A little handwheel for the side of a toy tank, there for children to turn and for looks.

- It sits on a standard snap pin that stands 8 mm out from the box's side wall. The pin is 4.8 mm across with 4.94 mm friction ribs; its sprung lips need a 4.9 mm hole through 7.8 mm, with a 6.2 × 0.8 mm recess at both ends.
- A child's fingertips must get behind the rim.
- Turning is by hand only, against the pin's friction.
- It should come off and fit other models on an 8 mm grid.
- No sharp edges; for children from six years.
- One on each vehicle, 100,000 a year.

The pin fixes the middle: a hub 7.8 mm long and 7.8 mm across at its thicker end, with the standard hole and a wall of 1.3 to 1.45 mm round it, which thins to about 0.65 mm round the recess at the free end. The rest is free.

I put a 15 mm disc, 3 mm thick, at one end of the hub. Fitted with the disc outward, it leaves 4.9 mm between disc and box for fingertips. The rim is rounded to 0.9 mm on both edges.

A full 3 mm disc would be thick beside the other walls and could sink. Six slots, 3.8 × 2 mm, go right through it and leave a rim about 1.3 mm deep and six short spokes. They also make it look like a handwheel.

It is injection moulded in ABS. The mould parts at the disc's mid-plane, so the slots widen toward both faces and the gate sits on the rim.

CAD program (CadQuery, mm):

```python
"""Orange wheel. The origin is the middle of the hub; z runs along the pin toward the box, so the disc, at the -z end, faces outward."""

import cadquery as cq

UNIT = 8
GAP = 0.1  # each piece stands this far inside its place on the grid
WIDTH = UNIT - 2 * GAP
HOLE_D = 4.9
RECESS_D, RECESS = 6.2, 0.8
ROUND_DRAFT = 1
WHEEL_D, WHEEL_T = 15, 3


def pin_hole():
    """The room of a standard pin hole along z, with the collar's recess at both ends."""
    end, floor = WIDTH / 2, WIDTH / 2 - RECESS
    mouth_r = RECESS_D / 2 + GAP / 4
    return (
        cq.Workplane("XZ")
        .polyline(
            [
                (0, -end),
                (mouth_r, -end),
                (RECESS_D / 2, -floor),
                (HOLE_D / 2, -floor),
                (HOLE_D / 2, floor),
                (RECESS_D / 2, floor),
                (mouth_r, end),
                (0, end),
            ]
        )
        .close()
        .revolve(360, (0, 0), (0, 1))
    )


def post(diameter, height, taper):
    """A round boss or core from z = 0 up, with draft."""
    return cq.Workplane("XY").circle(diameter / 2).extrude(height, taper=taper)


hole = pin_hole()
slots = (
    cq.Workplane("XY", origin=(0, 0, (WHEEL_T - WIDTH) / 2))
    .polarArray(5.2, 0, 360, 6)
    .slot2D(3.8, 2, 90)
    .extrude(WHEEL_T / 2, both=True, taper=-2 * ROUND_DRAFT)
)

result = (
    cq.Workplane("XY", origin=(0, 0, -WIDTH / 2))
    .circle(WHEEL_D / 2)
    .extrude(WHEEL_T)
    .edges("%CIRCLE")
    .fillet(0.9)
    .union(post(WIDTH, WIDTH, ROUND_DRAFT).translate((0, 0, -WIDTH / 2)))
    .cut(slots)
    .cut(hole)
)
```
